- Pierces the foil of a reagent tray, then draws up and dispenses the liquid. Four work side by side, 18 mm apart, on one lift.
- Holder: a block 35 mm high with a 3.2 mm vertical hole for each needle and a clamping screw from the side.
- Below the holder the tip must reach 77 mm, to come within 1.5 mm of the tray's nest floor at the lowest stop.
- Above the holder, a soft fluoropolymer tube from the pump is pushed over the needle and needs at least 20 mm.
- In a crash the lift stalls at about 940 N, or 235 N a needle if all four touch.
- Wetted by kit reagents with salts and ethanol, and rinsed with system fluid between liquids.
- 600 a year.

Standard tube already has the bore, the wall and a smooth surface, so the needle is a piece of tube cut to length.

I take 3 mm outside and 2 mm inside, which slides into the 3.2 mm hole. The length is 136.5 mm: 77 mm below the holder, 35 mm in it and 24.5 mm above for the hose.

The lower end is sawn at 45°. The point meets the foil first and cuts it, and the slanted mouth cannot close flat against a well's floor. The upper end is square.

As a column held at the holder, the free length buckles at about π² × 193,000 × 3.19 / (4 × 77²) = 256 N. That is only just above the 235 N of a shared crash, and the bevel takes the load off the tube's axis. A crash at stall will therefore bend the needle, which is then replaced by loosening one screw.

Stainless 316 resists salts better than 304. Passivating after the cut restores its surface at the sawn ends.

The model, in build123d:

```python
"""Needle, point down. z = 0 is where the bevel crosses the axis: the point lies at z = -1.5, and NEEDLE_LENGTH runs from z = 0 to the upper end."""

from build123d import *

NEEDLE_D, NEEDLE_LENGTH, NEEDLE_BEVEL = 3, 135, 45
ABOVE = (Align.CENTER, Align.CENTER, Align.MIN)


def rod(d, z0, z1, mode=Mode.ADD):
    with Locations((0, 0, z0)):
        Cylinder(d / 2, z1 - z0, align=ABOVE, mode=mode)


with BuildPart() as p:
    rod(NEEDLE_D, -NEEDLE_D, NEEDLE_LENGTH)
    Hole(NEEDLE_D / 2 - 0.5)
    split(bisect_by=Plane.XY.rotated((0, -NEEDLE_BEVEL, 0)))  # the bevel pierces the foil

result = p.part
```
